A tall flap presses a free roller against a pallet stack. This part closes each end of the flap and holds the roller.
- Datum: the flap's pivot axis, with x toward the roller.
- Pivot tube: 42 mm outside, 32 mm inside. A pivot pin enters it through this part with a 31.6 mm spigot.
- The flap's sheet runs along x with its inner face 21 mm from the axis, and ends at x = 222 mm in a lip turned inward.
- Roller: 60 mm in diameter, axis at x = 265 mm, held by an M8 screw from outside.
- When closed, the stack's face lies 26° off the x direction. It may touch only the roller.
- Worst load: 1,211 N at the roller's axis, taken as square to x, all on one end.
- 160 a year.

The load bends this part in its own plane, so a flat plate on edge to the force suits it: 8 mm S235, laser cut and welded to tube, sheet and lip.

It is 49 mm wide, from 21 mm on the sheet's side to 28 mm on the other. At the tube's edge the moment is 1,211 N × 244 mm = 295 N m. The modulus is 8 × 49² / 6 = 3,200 mm³, which gives 92 MPa before the sheet helps.

The stack limits the width. With the inner edge 28 mm from the axis and 20 mm corner radii, the arm stays about 2 mm behind the roller's surface when the flap is closed. A 32 mm hole matches the tube's bore and lets the pivot pin's spigot through. A 9 mm hole at 265 mm takes the roller's screw.

The part in FreeCAD (millimetres):

```python
"""Flap arm. Caps the pivot tube and the sheet's lip, and carries the roller; the sheet's weld backs the web beside its bore."""

import FreeCAD as App
import Part
from FreeCAD import Vector

CLEAR = {3: 3.4, 4: 4.5, 5: 5.5, 6: 6.6, 8: 9, 10: 11, 12: 13.5}
FLAP_REACH = 265
TUBE_D, TUBE_WALL = 42, 5
ARM_T = 8
ARM_BACK = 28

r = TUBE_D / 2
part = Part.makeBox(FLAP_REACH + 2 * r + 4, ARM_BACK + r, ARM_T, Vector(-r - 4, -ARM_BACK, 0))
uprights = [e for e in part.Edges if e.BoundBox.ZLength > ARM_T / 2]
part = part.makeFillet(r - 1, uprights)
part = part.cut(Part.makeCylinder(r - TUBE_WALL, ARM_T + 2, Vector(0, 0, -1)))
part = part.cut(Part.makeCylinder(CLEAR[8] / 2, ARM_T + 2, Vector(FLAP_REACH, 0, -1)))

result = part
Part.show(result)
```
